To set where an air piston stops, a fitter turns a threaded stop in the cylinder's cover with a 5 mm hexagon key, then locks it. Design that stop; we use 10,000 a year.

Datum is the cover's outer face. The cover has an M10 x 1 thread from there to 10.6 mm inward. The stop's tip must reach from 11.1 mm inward, for the full swing, to 25.7 mm inward, for the shortest. Outside, a 1.6 mm seal washer and an 8.4 mm lock nut must still be fully on the thread at the deepest setting. The stop is screwed in from outside.

A soft pad goes on the tip. It has an 8.5 mm head and a stem 4.7 mm thick and 2.7 mm long, which is squeezed in and must stay there. The piston strikes with up to 880 N. Air on the inner side may be wet.

Length comes first: 25.7 mm inward, plus 1.6 for the washer and 8.4 for the nut, makes 35.7 mm. I take 36.5 mm, so the nut is full even at the shortest swing. The M10 x 1 thread runs the whole length, with no head, so the stop screws in from outside and the nut can go anywhere.

At 10,000 a year, cold forming beats turning: one blow sequence makes the hexagon socket, 4 mm deep, and the pad's seat, and the thread is rolled. 23MnB4 forms well and is then hardened; zinc plating covers it against wet air.

The seat is 4.5 mm wide and 3 mm deep, so the 4.7 mm stem is held by its own squeeze. Round the seat, about 44 mm² of steel is left inside the thread root: 880 N gives 20 MPa. Both ends are chamfered 0.7 mm to start the thread.

The model, in CadQuery:

```python
"""Adjusting bolt. M10 x 1 all along; the tip stands on z = 0."""

import math

import cadquery as cq

M10_FINE = (10, 1, 9)
EDGE = 0.3
BOLT_L = 36.5
BOLT_CHAMFER = 0.7
BOLT_KEY, BOLT_KEY_DEPTH = 5, 4  # socket for an ISO 2936 key
PAD_SEAT_D = 4.5
PAD_SEAT_DEPTH = 3


socket = (
    cq.Workplane("XY", origin=(0, 0, BOLT_L))
    .polygon(6, BOLT_KEY / math.cos(math.pi / 6))
    .extrude(-BOLT_KEY_DEPTH)
)

bolt = (
    cq.Workplane("XY")
    .circle(M10_FINE[0] / 2)
    .extrude(BOLT_L)
    .edges("%CIRCLE")
    .chamfer(BOLT_CHAMFER)
    .faces("<Z")
    .workplane()
    .hole(PAD_SEAT_D, PAD_SEAT_DEPTH)
    .faces("<Z")
    .edges(cq.selectors.RadiusNthSelector(0))
    .chamfer(EDGE)
    .cut(socket)
)

result = bolt
```
